In a drone's camera gimbal this part reaches from the roll motor, behind a 71 mm camera ball, round to the ball's two pivots, with the ball's centre as datum, x across and y rearward. The roll motor, 35 mm across, has its turning face at y = 49 mm with four M2.5 threads on a 16 mm circle; the pitch motor's base lies at x = 39 with M2 threads on a 16 mm circle, an axle with a 12.5 mm body and a 25 mm flange seats at x = -44 with four 2.2 mm tapping screws on a 19 mm circle, a 2 mm stop pin stands 13.7 mm below that axle, and the ball's 36 mm round flanks end at x = ±38.4. The ball's lens hood, 59 mm across, reaches forward to y = -33 and tilts with the ball from 45° up to 115° down. Roll must stop at 50° either way against a notch spanning 59° each way from straight down, in a 40 mm cup whose rim is at y = 55; thin wires pass to both pivots, and the 0.2 kg ball sees 14 g in a hard landing.

The ball must turn inside with its wires hidden, so the yoke is a flat U, 20 mm high and about 11 mm thick, with a 4 mm square duct in its middle. It is printed flat in ASA, so the beads run round the bend and not across it.

A landing puts 27 N on the ball, 49 mm ahead of the motor's face. Shared by two 11 × 20 mm arms, that is about 1 MPa. The rear bar clears the ball by 2.5 mm. The lens hood comes closer: at 115° down the bar's lower edge is 30.2 mm from the hood's axis, 0.7 mm clear of its 29.5 mm radius, so the bar can't grow downward or forward.

At the back, a 35.2 mm seat centres the roll motor in a 40 mm cup. A lug 18° wide stands on the cup's rim and enters the neighbour's notch: 59° less its own half of 9° leaves 50° each way.

Each end is a 36 mm round cheek with a 5 mm floor, 0.6 mm from the ball's flank. The right one takes the pitch motor's screws, the left one the axle and the stop pin. Both are hollow outside, for wires and screw heads, with a recess for a cap.

The part in CadQuery (millimetres):

```python
"""Roll yoke. Reaches round the ball from the roll motor to the two cheeks."""

import math
import cadquery as cq

CLEAR = {2: 2.4, 2.2: 2.6, 2.5: 2.9, 2.9: 3.3, 3: 3.4}
PILOT = {2.2: 1.7, 2.9: 2.3}
COUNTERBORE = {2: 4.6, 2.2: 4.8, 2.5: 5.2, 3: 6.2}
BOND = 0.1
PLAY = 0.2
EDGE = 0.3
LEAD_IN = 0.5
SHEET = 1.5
CUP_WALL = 2
ROLL_D = 40
ROLL_Y = 64
ROLL_SEAM = 55
DUCT = 4
YOKE_H, YOKE_PLAN, YOKE_DUCT = 20, [(28, 49), (50, 27), (50, 0), (39, 0), (39, 23), (24, 38)], [(26, 43.5), (44.5, 25), (46.5, 12)]  # plan
CHEEK_D, CHEEK_IN, CHEEK_FLOOR, CHEEK_OUT, CHEEK_ROOM, CAP_D, GAP = 36, 39, 44, 50, 30, 33, 0.6
BIG_MOTOR = dict(d=35, h=15, screw=2.5, base_pcd=19, face_pcd=16)
SMALL_MOTOR = dict(d=28, h=13, screw=2, base_pcd=16, face_pcd=11)
MOTOR_WEB = 3
MOTOR_SEAT = 1.5
ROLL_LUG_ANGLE = 9
ROLL_LUG_L = 3
PITCH_PIN = (2, 8)
PITCH_PIN_R = 13.7
AXLE_D = 12.5
AXLE_PCD = 19
AXLE_BORE = 6
SIDES = (1, -1)


def polar(diameter, count, start=45):
    return [(diameter / 2 * math.cos(a), diameter / 2 * math.sin(a)) for a in (math.radians(start + 360 * k / count) for k in range(count))]


def both(half):
    """A whole outline from its +x half."""
    return [*half, *((-x, y) for x, y in reversed(half))]


def rounds_x(x, diameter, length, places=((0, 0),)):
    """Round bars along X that start at this x, at these (y, z) places."""
    return cq.Workplane("YZ", origin=(x, 0, 0)).pushPoints(places).circle(diameter / 2).extrude(length)


def rounds_y(y, diameter, length, places=((0, 0),)):
    """Round bars that run from this y towards -Y, at these (x, z) places."""
    return cq.Workplane("XZ", origin=(0, y, 0)).pushPoints(places).circle(diameter / 2).extrude(length)


def duct(path):
    """A square wire way along a path in plan."""
    (x0, y0), (x1, y1) = path[:2]
    start = cq.Plane(origin=(x0, y0, 0), xDir=(0, 0, 1), normal=(x1 - x0, y1 - y0, 0))
    way = cq.Wire.makePolygon([cq.Vector(x, y, 0) for x, y in path]).fillet(8)
    return cq.Workplane(start).rect(DUCT, DUCT).sweep(cq.Workplane(obj=way))


seat = ROLL_Y - BIG_MOTOR["h"]
mouth = ROLL_SEAM - GAP

yoke = (
    cq.Workplane("XY", origin=(0, 0, -YOKE_H / 2))
    .polyline(both(YOKE_PLAN))
    .close()
    .extrude(YOKE_H)
    .edges("|Z")
    .filter(lambda e: e.Center().y > 1)
    .fillet(8)
)
yoke = yoke.union(rounds_y(mouth, ROLL_D, mouth - seat + 5))

# The room for a motor, with a seat at its floor that centres it.
seat_r = (BIG_MOTOR["d"] + PLAY) / 2
room_r = ROLL_D / 2 - CUP_WALL
rim = seat + MOTOR_SEAT
cup = (
    cq.Workplane("XY")
    .polyline([
        (0, seat),
        (seat_r, seat),
        (seat_r, rim - EDGE),
        (seat_r + EDGE, rim),
        (room_r, rim),
        (room_r, mouth - LEAD_IN),
        (room_r + LEAD_IN, mouth),
        (0, mouth),
    ])
    .close()
    .revolve(360, (0, 0, 0), (0, 1, 0))
)
yoke = yoke.cut(cup)

lug = (
    cq.Workplane("YZ")
    .center(mouth - 1 + (ROLL_LUG_L + 1) / 2, -(ROLL_D - CUP_WALL) / 2)
    .rect(ROLL_LUG_L + 1, CUP_WALL - 2 * BOND)
    .revolve(2 * ROLL_LUG_ANGLE, (0, (ROLL_D - CUP_WALL) / 2, 0), (1, (ROLL_D - CUP_WALL) / 2, 0))
    .rotate((0, 0, 0), (0, 1, 0), -ROLL_LUG_ANGLE)
)
yoke = yoke.union(lug)

for s in SIDES:
    yoke = (
        yoke.union(rounds_x(s * CHEEK_IN, CHEEK_D, s * (CHEEK_OUT - CHEEK_IN)))
        .cut(rounds_x(s * CHEEK_FLOOR, CHEEK_ROOM, s * (CHEEK_OUT - CHEEK_FLOOR)))
        .cut(rounds_x(s * (CHEEK_OUT - SHEET), CAP_D + 2 * BOND, s * SHEET))
    )

web = CHEEK_FLOOR - CHEEK_IN
yoke = (
    yoke.cut(duct(both(YOKE_DUCT[::-1])))
    .cut(rounds_y(seat, AXLE_BORE, seat - YOKE_DUCT[0][1]))
    .cut(rounds_y(seat, CLEAR[2.5], MOTOR_WEB, polar(BIG_MOTOR["face_pcd"], 4)))
    .cut(rounds_y(seat - MOTOR_WEB, COUNTERBORE[2.5], YOKE_H / 2, polar(BIG_MOTOR["face_pcd"], 4)))
    .cut(rounds_x(CHEEK_IN, CLEAR[2], web, polar(SMALL_MOTOR["base_pcd"], 4)))
    .cut(rounds_x(CHEEK_IN, AXLE_BORE + 4, web))
    .cut(rounds_x(-CHEEK_IN, PILOT[2.2], -web, polar(AXLE_PCD, 4)))
    .cut(rounds_x(-CHEEK_IN, AXLE_D + PLAY, -web))
    .cut(rounds_x(-CHEEK_IN, PITCH_PIN[0] + BOND, -web, [(0, -PITCH_PIN_R)]))
)

result = yoke
```
